The armature core of a small two-pole DC motor is a 22 mm long pile of these sheets, pressed on a steel shaft with a 6.04 mm seat. On 12 V it turns at up to 5,090 rpm inside magnets with a 27 mm bore, each spanning 122 degrees and giving about 0.26 mWb. The commutator has ten bars, so there are ten coils, each of 26 turns of 0.425 mm wire; every slot holds two coil sides and an insulating lining. The sheets must reach the press as one block with their slots in line. One motor takes a full pile, and 200,000 motors are built a year.

The core's flux goes through about 85 cycles a second, so it is built from coated electrical steel, M400-50A, 0.5 mm thick. That makes 44 sheets a motor and 8.8 million a year: work for a progressive die.

A 26 mm outside leaves an air gap of 0.5 mm. The teeth are 2.2 mm wide. About 3.4 of them share a pole's flux, which gives 0.26 mWb / (3.4 x 2.2 x 22 mm²) = 1.6 T. Between the teeth each slot has about 20 mm², and 52 wires fill 7.4 mm² of it with copper, which leaves room for lining, enamel and air. The wire enters through a 1.8 mm mouth between the shoes.

Five pegs, 1.2 mm across and 0.25 mm high, are pushed out of the sheet on a 4.4 mm radius. The die presses them into the pits of the sheet before, which makes the pile one aligned block. They sit behind teeth, where the core is widest.

If every sheet had pegs, the first sheet of a pile would also lock into the last sheet of the pile before, and the die would deliver one endless bar. So the die has punches that go right through at the five places on every 44th sheet. That sheet starts a new pile: it has five 1.16 mm holes instead of pegs, which grip the next sheet's pegs as the pits do, and nothing that holds it to the pile before. The program draws it as `first_lamination`; `result` is the sheet with pegs, of which each pile has 43.

The part in build123d (millimetres):

```python
"""Lamination. The die presses each one's pegs into the pits of the one before, which makes the stack one block with its slots in line.
The first of each stack has holes instead, so that it doesn't lock to the stack before."""

from build123d import *

PRESS = 0.04
ROTOR_D, ROTOR_BORE, SLOTS, TOOTH_W, YOKE_D, SHOE_T, SLOT_MOUTH = 26, 6, 10, 2.2, 11, 1.3, 1.8
LAMINATION_T = 0.5
PEGS, PEG_R, PEG_D, PEG_H = 5, 4.4, 1.2, 0.25  # interlock the laminations
UP = (Align.CENTER, Align.CENTER, Align.MIN)
CUT = Mode.SUBTRACT


def slot_outline():
    """The ten winding slots."""
    with BuildSketch() as slots:
        Circle(ROTOR_D / 2 - SHOE_T)
        Circle(YOKE_D / 2, mode=CUT)
        with PolarLocations(ROTOR_D / 4, SLOTS):
            Rectangle(ROTOR_D / 2, TOOTH_W, mode=CUT)
    return slots.sketch


def rotor_outline(diameter, bore):
    slots = slot_outline()
    with BuildSketch() as outline:
        Circle(diameter / 2)
        add(slots, mode=CUT)
        with PolarLocations(ROTOR_D / 2 - 1, SLOTS, 180 / SLOTS):
            Rectangle(3, SLOT_MOUTH, mode=CUT)
        Circle(bore / 2, mode=CUT)
    return outline.sketch


with BuildPart() as lamination:
    extrude(rotor_outline(ROTOR_D, ROTOR_BORE), amount=LAMINATION_T)
    with PolarLocations(PEG_R, PEGS):
        Cylinder(PEG_D / 2, LAMINATION_T + PEG_H, align=UP)
        Cylinder((PEG_D - PRESS) / 2, PEG_H, align=UP, mode=CUT)

with BuildPart() as first_lamination:  # every 44th sheet
    extrude(rotor_outline(ROTOR_D, ROTOR_BORE), amount=LAMINATION_T)
    with PolarLocations(PEG_R, PEGS):  # right through; they grip the next one's pegs
        Cylinder((PEG_D - PRESS) / 2, LAMINATION_T, align=UP, mode=CUT)

result = lamination.part
```
